- The sliding front of a floor robot: it takes knocks, reports them and carries a dark sensor window.
- Datum: robot's middle, floor; front is -y. Outline: 330 rounded square, sides R320, corners R130.
- Travel 3 rearward. The fixed shell behind lies 7.6 to 8.2 inside the outline, on the flanks and from z 65 to 67. Above that it slopes in to 16 at z 71.1, and runs level to a step 20.8 inside. On each flank it comes out to the outline at a leaning seam, y -1 at z 69.5 and y -22 at z 37.
- Behind the front, below z 65: the sensors' hood, 8 inside the outline, and the chassis' rim, 14 inside. At each light barrier the rim has a notch 18 wide, open above z 34.
- Window: a strip 2 thick, z 42 to 67.5, flush outside.
- Sensors look out at z 56.5, x ±6.5, ±37.5, ±50.5, and through the right flank at (-140, -104), z 54, 34° forward of sideways.
- Lower band: joins at (±20, -158) and (±112, -126.5), z 24.2, by 2.9 tapping screws from below that reach 7.6 in.
- Return springs: bore 5.2, front ends at x ±38, y -157.5, z 27.8.
- Light-barrier beams at (±57, -141), open from z 37.7 to 42.7; to be broken after 1.3 of travel.
- Knock: 3.5 kg at 0.3 m/s.
- 200,000 a year.

Most of this piece is a skin that must keep clear of the shell behind it. The wall is 3.7 thick where the window is let in, which leaves 1.7 behind the recess and 3.9 of room for the 3 mm travel. Toward the ends, past the window, it thins to 2. The top reaches 17.5 inside the outline, over the shell's slope: its edge has 3.4 of room to the step, and at full travel it passes only 0.2 above the shell.

Each emitter and receiver gets its own opening, about 8.7 by 12.7, so the wall between them still backs the window. The flank sensor has a longer one.

Everything else hangs from the lower edge. Four bosses reach down to the band, each tied to the wall. Two tabs carry 4 mm pegs for the springs. Two flat vanes, 12 wide, stand 1.3 ahead of the beams; they pass through the barriers with about 1.6 above and below, and touch nothing.

ABS is tough enough for daily knocks and moulds with a good visible face. One slide forms the window's recess from outside, another frees the fittings inside.

The model, in build123d:

```python
"""Bumper."""

import math
from build123d import *

WALL = 2
DRAFT = 0.6
PILOT = 2.3
BOSS_D = 6
HALF, SIDE_R, CORNER_R = 165, 320, 130
CORNER_AT = (HALF - SIDE_R + math.sqrt(2 * (SIDE_R - CORNER_R) ** 2 - (SIDE_R - HALF) ** 2)) / 2
SKIRT = 20
SHELF = 22
CREASE = 69.5
LAND = 74
SKIN = [(0, SKIRT), (0.6, CREASE - 0.5), (1.2, CREASE + 0.2), (15, LAND)]
SEAM_Y, SEAM_LEAN, SEAM_GAP = -1, 0.65, 8.5
BUMPER_FOOT = 37
WINDOW_FOOT = 42
WINDOW_TOP = 67.5
WINDOW_END = -35.5
BAND_SCREW_X = (-112, -20, 20, 112)
BUMPER_SPRING_X = 38
BUMPER_SPRING_Z = 27.8
SWITCH_Z = 34
BAND_SCREW_INSET = 6.5
BAND_CUP_DEEP = 2.5
BUMP_SENSOR = (57, -141)
BUMP_TRIP = 1.3
BUMP_SLOT = (3.7, 8.7)
IR_PAIRS = [(-37.5, -50.5), (6.5, -6.5), (37.5, 50.5)]
WALL_SENSOR = (-126, -94, 48)
SIDES = (1, -1)
CUT, KEEP = Mode.SUBTRACT, Mode.INTERSECT
ACROSS = Plane.YZ  # sketched in (y, z), extruded along x
ALONG = Plane.XZ  # sketched in (x, z), extruded along -y


def both(places):
    return [(s * x, y) for x, y in places for s in SIDES]


def polar(r, angle, centre=(0, 0)):
    return centre[0] + r * math.cos(math.radians(angle)), centre[1] + r * math.sin(math.radians(angle))


def edge_y(x, inset):
    """How far the plan reaches fore or aft at x."""
    x = abs(x)
    if x < CORNER_AT * (SIDE_R - inset) / (SIDE_R - CORNER_R):
        return HALF - SIDE_R + math.sqrt((SIDE_R - inset) ** 2 - x ** 2)
    return CORNER_AT + math.sqrt((CORNER_R - inset) ** 2 - (x - CORNER_AT) ** 2)


def plan_arcs():
    """Centre, radius, start and sweep of the plan's eight arcs."""
    a = math.degrees(math.asin(CORNER_AT / (SIDE_R - CORNER_R)))
    for turn in range(0, 360, 90):
        yield polar(HALF - SIDE_R, turn), SIDE_R, turn - a, 2 * a
        yield polar(CORNER_AT * math.sqrt(2), turn + 45), CORNER_R, turn + a, 90 - 2 * a


def plan(inset):
    with BuildSketch() as sketch:
        with BuildLine():
            for centre, r, start, sweep_by in plan_arcs():
                CenterArc(centre, r - inset, start, sweep_by)
        make_face()
    return sketch.sketch


def walled(profile, closed=False):
    """The profile (inset, height, and a radius if that corner is round) revolved round each arc of the plan: a ring if closed, else a full body."""
    faces = [] if closed else [plan(i).face().moved(Pos(Z=z)) for i, z in (profile[0], profile[-1])]
    for centre, r, start, sweep_by in plan_arcs():
        points = [(*polar(r - i, start, centre), z) for i, z, *_ in profile]
        outline = Wire.make_polygon(points, close=closed)
        for point, corner in zip(points, profile):
            if len(corner) > 2:
                outline = outline.fillet_2d(corner[2], outline.vertices().sort_by_distance(point)[:1])
        faces += [Face.revolve(edge, sweep_by, Axis((*centre, 0), (0, 0, 1))) for edge in outline.edges()]
    return Solid(Shell(faces)).fix().clean()


def oblong(x0, x1, y0, y1, r=0.0):
    with BuildSketch() as sketch:
        with Locations(((x0 + x1) / 2, (y0 + y1) / 2)):
            RectangleRounded(abs(x1 - x0), abs(y1 - y0), r) if r else Rectangle(abs(x1 - x0), abs(y1 - y0))
    return sketch.sketch


def oblongs(places, w, h, r=0.0):
    return [oblong(x - w / 2, x + w / 2, y - h / 2, y + h / 2, r) for x, y in places]


def figure(points, r=0.0):
    with BuildSketch() as sketch:
        Polygon(*points, align=None)
        if r:
            fillet(sketch.vertices(), r)
    return sketch.sketch


def merged(shapes, less=(), within=None):
    with BuildSketch() as sketch:
        for shape in shapes:
            add(shape)
        for shape in less:
            add(shape, mode=CUT)
        if within:
            add(within, mode=KEEP)
    return sketch.sketch


def disc(at, d):
    with BuildSketch() as sketch:
        with Locations(at):
            Circle(d / 2)
    return sketch.sketch


def prisms(sketches, z0, z1, draft=DRAFT, on=Plane.XY, r=0.0):
    """Sketches extruded from z0 to z1, narrowing toward z1 by the draft; r rounds the edges of that end."""
    solids = []
    for sketch in sketches if isinstance(sketches, list) else [sketches]:
        for face in sketch.faces():
            solid = Solid.extrude(face.moved(Pos(Z=z0)), (0, 0, z1 - z0))
            if draft:
                sides = [f for f in solid.faces() if abs(f.normal_at().Z) < 0.01]
                solid = solid.draft(sides, Plane((0, 0, z0), z_dir=(0, 0, z1 - z0)), draft)
            if r:
                solid = solid.fillet(r, solid.edges().group_by(Axis.Z)[-1 if z1 > z0 else 0])
            solids.append(solid.moved(on.location))
    return solids


def pad(sketches, z0, z1, draft=DRAFT, mode=Mode.ADD, on=Plane.XY, r=0.0):
    add(prisms(sketches, z0, z1, draft, on, r), mode=mode)


def pocket(sketches, z0, z1, draft=DRAFT, on=Plane.XY, r=0.0):
    pad(sketches, z0, z1, draft, CUT, on, r)


def cones(places, d, z0, z1, draft=DRAFT, on=Plane.XY, r=0.0):
    """Round posts from their root z0 to their tip z1, where they are d across."""
    root = d + 2 * abs(z1 - z0) * math.tan(math.radians(draft))
    return prisms([disc(at, root) for at in places], z0, z1, draft, on, r)


def posts(places, d, z0, z1, draft=DRAFT, mode=Mode.ADD, on=Plane.XY, r=0.0):
    add(cones(places, d, z0, z1, draft, on, r), mode=mode)


def holes(places, d, z0, z1, draft=0.0, on=Plane.XY):
    posts(places, d, z0, z1, draft, CUT, on)


BAND_SCREWS = [(x, -edge_y(x, BAND_SCREW_INSET)) for x in BAND_SCREW_X]
BAND_CUP_TOP = SHELF - 0.3 + BAND_CUP_DEEP
SPRING_TAB_Y = -edge_y(BUMPER_SPRING_X, 5.2)


def seam_slope(by, half=175):
    """All that lies this far before the seam's lean on the flanks."""
    y = SEAM_Y - by
    return prisms(figure([(y - SEAM_LEAN * CREASE, 0), (y + SEAM_LEAN * 15, CREASE + 15), (-200, CREASE + 15), (-200, 0)]), -half, half, 0, on=ACROSS)[0]


def ahead(by):
    """All that lies this far before the seam between shell and bumper."""
    y = SEAM_Y - by
    with BuildPart() as room:
        add(seam_slope(by))
        pad(figure([(170, y + 3), (143, y - 10.5), (-143, y - 10.5), (-170, y + 3), (-170, -190), (170, -190)]), 0, 80, 0, KEEP)
    return room.part


def window_field(more, half=175):
    """The window's side view, drawn across the whole body."""
    low, high = WINDOW_FOOT - 0.3 - more, WINDOW_TOP + 0.3 + more
    foot, tip = Vector(WINDOW_END - 0.75 * (WINDOW_TOP - WINDOW_FOOT) + more, low), Vector(WINDOW_END + more, high)
    along, up = Vector(-10, 0), (tip - foot).normalized()
    with BuildSketch() as sketch:
        with BuildLine():
            Polyline(tip + along, (-190, high), (-190, low), foot + along * 0.7)
            Bezier(foot + along * 0.7, foot, foot + up * 7)
            Line(foot + up * 7, tip - up * 11)
            Bezier(tip - up * 11, tip, tip + along)
        make_face()
    return prisms(sketch.sketch, -half, half, 0, on=ACROSS)[0]


def window_band(more):
    """The window, or with more its recess: a bevelled strip of the skin, 2 thick."""
    low, high, out = WINDOW_FOOT - more, WINDOW_TOP + more, 5 * more
    return walled([(0.27 - out, low - out / 6), (0.6 - out, high + out / 6), (2.58, high - 0.35), (2.27, low + 0.35)], closed=True) & window_field(more)


def sensor_windows():
    """Each emitter and each receiver has an opening of its own; the wall sensor's ends squarely across the flank."""
    eyes = oblongs([(x, 56.5) for pair in IR_PAIRS for x in pair], 9, 13, 2)
    x, y, z = WALL_SENSOR
    return prisms(eyes, 170, 60, 1, on=ALONG) + prisms(oblong(x - 32, x - 2, z, z + 12, 3), 170, -y - 10, 1, on=ALONG)


BUMPER_LEDGE = WINDOW_FOOT - 1

room = lambda wall: walled([(wall, BUMPER_FOOT - 1), (wall + 0.4, 67.4 + wall * 0.3, WALL), (13, 71.3), (17.4, 71.6), (17.5, LAND + 1)])
with BuildPart() as fittings:
    posts(BAND_SCREWS, BOSS_D - 0.3, BUMPER_LEDGE + 1, BAND_CUP_TOP)  # the band's screw bosses
    pad([figure([(x - 3.1, y), (x + 3.1, y), (x + 3.1, -edge_y(x + 3.1, 3)), (x - 3.1, -edge_y(x - 3.1, 3))]) for x, y in BAND_SCREWS], BUMPER_FOOT, BUMPER_LEDGE + 1, 0)
    pad([oblong(x - 5, x + 5, SPRING_TAB_Y - 2.2, SPRING_TAB_Y + 0.15) for x in (BUMPER_SPRING_X, -BUMPER_SPRING_X)], BUMPER_LEDGE + 1, BUMPER_SPRING_Z - 3.2)  # spring seats
    posts(both([(BUMPER_SPRING_X, BUMPER_SPRING_Z)]), 4, 1 - SPRING_TAB_Y, -SPRING_TAB_Y - 3, on=ALONG)
    vanes = merged([oblong(x - 6, x + 6, -170, y - BUMP_TRIP) for x, y in both([BUMP_SENSOR])], within=plan(3))
    pad(vanes, BUMPER_LEDGE + 1, SWITCH_Z + BUMP_SLOT[0] + 1.6, 0)  # they break the sensors' beams, and touch nothing
    add(walled([(0, BUMPER_LEDGE + 0.7), (20, BUMPER_LEDGE), (20, 50), (0, 50)], closed=True), mode=CUT)
    holes(BAND_SCREWS, PILOT, BAND_CUP_TOP, BAND_CUP_TOP + 9)
    holes(BAND_SCREWS, PILOT - 0.3, BAND_CUP_TOP + 9, BUMPER_LEDGE - 1.6, DRAFT)
with BuildPart() as bumper:
    add(walled(SKIN))
    add(ahead(SEAM_GAP), mode=KEEP)
    pocket(oblong(-180, 180, -180, 20), 0, BUMPER_FOOT, 0)
    add(room(3.9), mode=CUT)
    add(room(2.2) - ahead(SEAM_GAP + 24), mode=CUT)
    add(window_band(0.15), mode=CUT)
    add(sensor_windows(), mode=CUT)
    add(fittings.part)

result = bumper.part
```
